A hollow drive sleeve, full of grease, turns at up to 5,000 rpm next to a toothed belt. Its rear end needs a plug that keeps the grease in and carries a straight M6 grease nipple on the axis.

From the sleeve's end face: the internal thread is M24 × 1.5, 10 mm deep, with a run-out behind it. A splined shaft slides to and fro inside and comes to within 15 mm of the face. Outside, the sleeve has an M35 × 1.5 thread, and its locknut and a 35 mm bore pulley must come off over your part. The cover behind is 18 mm from the face, and the nipple stands 10.5 mm high. The nipple's hexagon is 7 mm across flats. The plug is fitted once and seldom removed. Make 300 a year.

The locknut has to pass over the plug, so the head is 30 mm across: wide enough to seat on the sleeve's end, smaller than the M35 thread's core. It is 3 mm thick, which leaves 4.5 mm between nipple and cover.

The threaded part is 10 mm long and stays 5 mm clear of the shaft. A run-out under the head lets it seat flat and close the grease in.

A hexagon head would take the nipple's height, so two 3 mm holes, 16 mm apart, take a pin spanner; they clear the nipple's hexagon. The M6 hole runs through on the axis, which also keeps the turning parts balanced.

Loads are small, so free-cutting steel is turned, threaded and tapped from bar, then blackened.

The part in CadQuery (millimetres):

```python
"""Sleeve plug. Shuts the sleeve and carries the spline's grease nipple; each return stroke presses grease forward through the teeth.

z = 0 is the plug's inner end and z runs outward; the sleeve's end face is at z = 10."""

import cadquery as cq

RELIEF, RELIEF_DEPTH = 3, 1.1  # thread run-outs
LEAD_IN, THREAD_LEAD = 0.5, 1
NIPPLE_THREAD = 6
SLEEVE_PLUG_THREAD, SLEEVE_PLUG_L, SLEEVE_PLUG_HEAD = 24, 10, (30, 3)  # keeps the spline's grease out of the belt's room
SLEEVE_PLUG_PIN_D, SLEEVE_PLUG_PIN_DEPTH, SLEEVE_PLUG_PIN_R = 3, 4, 8

head_d, head_l = SLEEVE_PLUG_HEAD
plug = (
    cq.Workplane("XY")
    .circle(SLEEVE_PLUG_THREAD / 2)
    .extrude(SLEEVE_PLUG_L - RELIEF)
    .faces("<Z").edges().chamfer(THREAD_LEAD)
    .faces(">Z").workplane()
    .circle(SLEEVE_PLUG_THREAD / 2 - RELIEF_DEPTH)
    .extrude(RELIEF)
    .faces(">Z").workplane()
    .circle(head_d / 2)
    .extrude(head_l)
    .faces(">Z").edges().chamfer(LEAD_IN)
    .faces(">Z").workplane()
    .hole(NIPPLE_THREAD)
    .faces(">Z").workplane()
    .pushPoints([(SLEEVE_PLUG_PIN_R, 0), (-SLEEVE_PLUG_PIN_R, 0)])  # for a pin spanner
    .hole(SLEEVE_PLUG_PIN_D, SLEEVE_PLUG_PIN_DEPTH)
)

result = plug
```
